Five lines run up through a steel tube in the arm's turning base: three cables of 16 to 18 mm and two 8 mm hoses. Packed together they fill a circle of Ø39.4 mm. The tube is 44 mm in bore and 50 mm outside, with 0.5 mm chamfers at its ends; the lower end has a flange, Ø84 mm. Above and below it the lines twist by up to 170° each way and lean on its rim thousands of times a week.

Design the piece that sits in each end of the tube and keeps the lines off its wall and edges. It must stay put without any access after assembly. The tube goes in with both pieces already fitted, and slides through a Ø50 mm bore and a lip seal. Indoors, 15 to 35 °C, some grease. We need 600 a year.

The lines rub, so the piece has to be smooth, softer than steel and free of sharp corners. Acetal slides well without grease. At 600 a year it is turned from tube; a mould would not pay.

- **Bore 40.5 mm.** Pressed in, it closes by about 0.5 mm to 40 mm, which clears the packed lines by 0.3 mm all round. It leaves a 2 mm wall.
- **Flared mouth.** The bore opens from 40.5 to 46.5 mm over the last 6 mm, so a leaning line meets a slope. The inner end opens to 41.5 mm.
- **Spigot Ø44.5 ±0.05 mm, 10 mm long.** It is 0.5 mm larger than the tube's bore, and this press fit alone has to hold it. The 0.09 mm that suits an aluminium sleeve is too little here: turned acetal varies by ±0.05 mm and an H8 bore by 0.04 mm, so some pieces would have no grip at all, and the lower one could drop and bare the steel edge to the cables. The tube's designer is asked for a bore of 44 H8. The grip is then at least 0.41 mm. At 35 °C it grows to 0.475 mm, of which the acetal may keep only a third, 0.16 mm, as it relaxes; cooling to 15 °C then takes off 0.09 mm. The 0.07 mm that is left still holds over 40 N when the fit is greasy (friction 0.1).
- **Collar Ø49, 3 mm thick.** It covers the edge of the tube's bore, yet is smaller than the tube outside, so it passes the bore and the seal.

Outside corners are broken by 0.5 mm.

The part in OpenSCAD (millimetres):

```openscad
// Tube bush.

$fn = 96;

LEAD_IN = 0.5;     // chamfer on bores, spigots and shaft ends
BUSH_PRESS = 0.5;  // by which the acetal spigot is larger than the tube's bore; it still grips when the acetal has relaxed

J1_TUBE_D = 50;
J1_TUBE_BORE = 44;
BUSH_BORE = 40.5;  // the press closes the bore to 40
BUSH_COLLAR = 3;

spigot_d = J1_TUBE_BORE + BUSH_PRESS;
collar_d = J1_TUBE_D - 1;

// A profile of [diameter, z] revolved about z.
module spun(profile) {
    rotate_extrude()
        polygon([for (p = profile) [p[0] / 2, p[1]]]);
}

spun([
    // spigot
    [spigot_d - 2 * LEAD_IN, -10],
    [spigot_d, -10 + LEAD_IN],
    [spigot_d, 0],
    // collar
    [collar_d - 2 * LEAD_IN, 0],
    [collar_d, LEAD_IN],
    [collar_d, BUSH_COLLAR - LEAD_IN],
    [collar_d - 2 * LEAD_IN, BUSH_COLLAR],
    // bore, flared: keeps the lines off the tube's wall and edges
    [BUSH_BORE + 6, BUSH_COLLAR],
    [BUSH_BORE + 2, 1],
    [BUSH_BORE, -3],
    [BUSH_BORE, -8],
    [BUSH_BORE + 1, -10]
]);
```
